Please draw the lower half of a drone's slide-in battery case. Datum: middle of the front face at the seam; y runs back, z up, in mm.

The bay's floor is at z -6.7 and its mouth is 28 wide. The tail's underside slopes up at about 57 degrees from y 48. The lid above has the same outline, 27.6 x 53.6, with side walls 1 thick. Its 18 mm wide latch has its underside at z 4.9 and reaches y 62.1. It must move down 1.0 at y 51.7 to let go, and must not be bent much further. The user pinches it with up to 10 N and needs something to press against.

Inside go a pouch cell, 25 x 40 x 8.5, from y 8.7, with its protection circuit, 20 wide, ahead of it as far as y 6.9, and an upright board, 25 x 11 x 0.8, with its front at y 4.4. The board carries a 10 x 6 contact block to the front and a USB-C socket facing -x at y 2.8, both centred on the seam. Quantity: 60,000 a year.

The case guards a soft cell and gets handled at every flight, so it is moulded in ABS with 1.0 mm walls, drafted from the seam. The lower tail edge is bevelled to follow the aircraft's slope.

A rib behind the board and another in the corner before it hold it upright without screws. Half of each socket's opening lies in this half, so board and sockets drop in from above. Two posts ahead of the cell keep it off the board. Pegs on them, 1.5 mm high, stand 0.1 mm inside the lid's side walls and centre it for gluing.

At the tail a wall rises to z 3.4, 1.5 mm under the latch. That lets the latch release and then stops it. Below it an 18 mm wide tab, 1.4 mm thick, reaches as far back as the latch and has three grip ribs for the thumb. At 10 N, 5.4 mm from its root, it sees 54 / 5.9 = 9 MPa.

The model, in CadQuery:

```python
"""Battery tray. Lower half of the battery case. Its pegs locate the lid, a tongue stops the latch before it is overbent, and the thumb lies under its tab.
Drawn in the aircraft's axes: the brief's datum lies at (0, 6.5, 14)."""

from math import radians, tan
import cadquery as cq

DRAFT = 1  # degrees; ribs, posts and bores take RIB_DRAFT
RIB_DRAFT = 0.6
FRAME_WALL = 0.8
TAIL_Y = 60.5
BELLY_Z = 6.5
FLOOR_Z = BELLY_Z + FRAME_WALL
PCB_T = 0.8  # the aircraft's boards and all that lies on them
PACK_X, PACK_Y, PACK_Z, PACK_WALL = 13.8, 6.5, (FLOOR_Z + 0.1, 20.6), 1  # the battery and all in it
PACK_SPLIT, PACK_HEEL = sum(PACK_Z) / 2, 56
CHARGE_Y = 10.9
CHARGE_HALF = (12.5, 5.5)
USB_SIZE = (8.94, 3.26, 6.8)  # a USB Type-C receptacle's shell
LATCH_W = 18
LATCH_T = 1.7
LATCH_STROKE = 1.5
LATCH_TAB = 8.5
GRIP_RIBS = (0.7, 3.1, 5.5)  # from the ends of the two tabs
CONTACT_W = 10
CONTACT_H = 6


def block(x0, x1, y0, y1, z0, z1, draft=0, r=0):
    """A block of that plan at z0 that narrows toward z1; r rounds its upright corners."""
    w, h, height = x1 - x0, y1 - y0, z1 - z0
    less = abs(height) * tan(radians(draft))
    base = cq.Workplane("XY", origin=((x0 + x1) / 2, (y0 + y1) / 2, z0))
    if not draft:
        return base.rect(w, h).extrude(height)
    start = cq.Sketch().rect(w, h)
    end = cq.Sketch().rect(w - 2 * less, h - 2 * less)
    if r:
        start = start.vertices().fillet(r).reset()
        end = end.vertices().fillet(r).reset()
    return base.placeSketch(start, end.moved(cq.Location(cq.Vector(0, 0, height)))).loft(ruled=True)


def across(points, x0, x1):
    """An outline of (y, z) points, drawn out from x0 to x1."""
    return cq.Workplane("YZ", origin=(x0, 0, 0)).polyline(points).close().extrude(x1 - x0)


PACK_END = TAIL_Y - 0.4
TAB_END = PACK_END + LATCH_TAB
CHARGE_BACK = CHARGE_Y + PCB_T


def pack(inset=0):
    """The lower half of the battery case, drafted down from its seam; with an inset, the room in it."""
    front, back, x = PACK_Y + inset, PACK_END - inset, PACK_X - inset
    heel = across([(PACK_HEEL - 1.3 * inset, BELLY_Z), (65, BELLY_Z), (65, PACK_SPLIT - 1), (PACK_END + 0.7 - 1.3 * inset, PACK_SPLIT - 1)], -20, 20)
    return block(-x, x, front, back, PACK_SPLIT, PACK_Z[0] + inset, DRAFT, 1.4 - inset).cut(heel)


def pack_half():
    """Closed all round the cell; the charge board stands between a rib behind it and one in the corner before it."""
    root = PACK_Z[0] + PACK_WALL / 2
    # Across the seam: for the blade socket and for the USB socket.
    x, z = CONTACT_W / 2 + 0.03, CONTACT_H / 2 + 0.03
    blade = block(-x, x, PACK_Y - 1, PACK_Y + 2, PACK_SPLIT - z, PACK_SPLIT + z)
    usb = (
        cq.Workplane("YZ", origin=(-PACK_X - 1, CHARGE_Y - USB_SIZE[1] / 2, PACK_SPLIT))
        .slot2D(USB_SIZE[0] + 0.1, USB_SIZE[1] + 0.1, 90)
        .extrude(PACK_WALL + 1.3)
    )
    return (
        pack()
        .cut(pack(PACK_WALL))
        .cut(usb)
        .cut(blade)
        .union(block(-1.2, 1.2, CHARGE_BACK, CHARGE_BACK + 1.1, root, PACK_SPLIT - 1, RIB_DRAFT))
        .union(block(CHARGE_HALF[0] - 0.8, PACK_X - PACK_WALL / 2, CHARGE_Y - 1.1, CHARGE_Y, root, PACK_SPLIT - 1, RIB_DRAFT))
    )


x, y, w, under = PACK_X - PACK_WALL, CHARGE_BACK + 0.6, LATCH_W / 2, PACK_SPLIT - 1.4
post = block(x - 1.6, x + 0.4, y, y + 2.6, PACK_Z[0] + 0.5, PACK_SPLIT, RIB_DRAFT)
peg = block(x - 1.45, x - 0.1, y + 0.2, y + 2.4, PACK_SPLIT, PACK_SPLIT + 1.5, 3)

lower = pack_half()
for shape in (post, peg):
    lower = lower.union(shape).union(shape.mirror("YZ"))
lower = lower.union(block(-w - 0.8, w + 0.8, PACK_END - PACK_WALL, PACK_END, PACK_SPLIT, PACK_Z[1] - LATCH_T - LATCH_STROKE, RIB_DRAFT))
lower = lower.union(block(-w, w, PACK_END - 0.6, TAB_END, under, PACK_SPLIT))
for rib in GRIP_RIBS:
    outline = [(TAB_END - rib + a, under - b) for a, b in ((-0.65, -0.1), (0.65, -0.1), (0.45, 0.6), (-0.45, 0.6))]
    lower = lower.union(across(outline, -w, w))

result = lower
```
